Design the mount on which a drone's camera head is tilted by hand and clamped; 5,000 a year.

The origin lies under the tilt axis, with x across, y aft and heights from the ball's centre. The mount stands on a plate at z −4, and the axis is at z 19.7. The head measures 30.7 mm over its two side pads, which are 7.4 mm across. An M2 screw on each side runs along the axis into the camera and draws the mount against the pads. The head is put in from above, complete.

Two 2.2 mm screws come up through the plate at (±7.1, −1) and reach 6.5 mm above it. A cover at z 7 leaves an opening of 34.6 × 10 mm round the mount, and the head's underside sweeps just above that cover.

The head weighs 15 g. In a 40 g knock it pushes with 6 N in any direction.

Two cheeks on a common floor make a fork that the tilt screws can close on the head. The cheeks must be thin to pass the cover and still stiff, so I mould the fork in glass-filled PA6.

Each cheek is 1.5 mm thick at the axis and about 2 mm at the plate, through draft. If one cheek took the whole sideways 6 N, 22 mm above the floor, its foot of 9.4 × 2 mm would see about 6 × 22 / 6.3 = 21 MPa, which this material carries easily. The cheeks are flexible enough in bending for the screws to pull them onto the pads.

Their inner faces are 30.7 mm apart at the axis, to match the pads, and a 0.6 mm bevel at the top leads the head in. The holes are 2.2 mm. Two bosses on the 1.6 mm floor take the plate's screws and stay under the cover.

The part in CadQuery (millimetres):

```python
"""Camera seat. A fork on the plate; the origin lies under the tilt axis."""

from math import radians, tan
import cadquery as cq

DRAFT, LONG_DRAFT = 1, 0.6
PILOT_D = 1.8
CLEAR_D = 2.4
BOSS_D = 4.5
M2_CLEAR = 2.2
SIDES = (1, -1)
PLATE_TOP = -4
PIVOT_Y = -52
PIVOT_Z = 19.7
CHEEK_X, CHEEK_T, CHEEK_W, SEAT_SCREW = 15.35, 1.5, 9.4, (7.1, -53)
FORK_LEAD = 0.6


def slope(angle):
    return tan(radians(angle))


def pilot(at, depth):
    """Pilot hole with its lead-in."""
    return (
        cq.Workplane("XZ")
        .polyline([
            (0, -0.1),
            (CLEAR_D / 2, -0.1),
            (PILOT_D / 2, 0.4),
            (PILOT_D / 2 - depth * slope(LONG_DRAFT), depth),
            (0, depth),
        ])
        .close()
        .revolve(360, (0, 0), (0, 1))
        .translate(at)
    )


def seat_feet():
    return [(side * SEAT_SCREW[0], SEAT_SCREW[1] - PIVOT_Y) for side in SIDES]


top = PIVOT_Z + 3.7
lean = (PIVOT_Z - PLATE_TOP) * slope(LONG_DRAFT)
narrowing = (top + 1 - PLATE_TOP) * slope(LONG_DRAFT)

drafted = (
    cq.Workplane("XZ")
    .polyline([
        (CHEEK_X - lean, PLATE_TOP),
        (CHEEK_X + CHEEK_T + lean, PLATE_TOP),
        (CHEEK_X + CHEEK_T + lean - narrowing, top + 1),
        (CHEEK_X - lean + narrowing, top + 1),
    ])
    .close()
    .extrude(10, both=True)
)
lead = (
    cq.Workplane("XZ")
    .polyline([(CHEEK_X - 1, top - 4), (CHEEK_X + FORK_LEAD, top), (CHEEK_X - 1, top)])
    .close()
    .extrude(5, both=True)
)
cheek = (
    cq.Workplane("YZ")
    .moveTo(-CHEEK_W / 2, PLATE_TOP)
    .lineTo(CHEEK_W / 2, PLATE_TOP)
    .lineTo(3.7, PIVOT_Z)
    .threePointArc((0, top), (-3.7, PIVOT_Z))
    .close()
    .moveTo(0, PIVOT_Z)
    .circle(M2_CLEAR / 2)
    .extrude(20)
    .intersect(drafted)
    .cut(lead)
)

bosses = (
    cq.Workplane("XY", origin=(0, 0, PLATE_TOP))
    .pushPoints(seat_feet())
    .circle((BOSS_D + 0.2) / 2)
    .extrude(7.4, taper=DRAFT)
)
seat = (
    cq.Workplane("XY", origin=(0, 0, PLATE_TOP))
    .box(2 * CHEEK_X + 1, CHEEK_W - 0.4, 1.6, centered=(True, True, False))
    .union(cheek)
    .union(cheek.mirror("YZ"))
    .union(bosses)
)
for x, y in seat_feet():
    seat = seat.cut(pilot((x, y, PLATE_TOP), 8))

result = seat
```
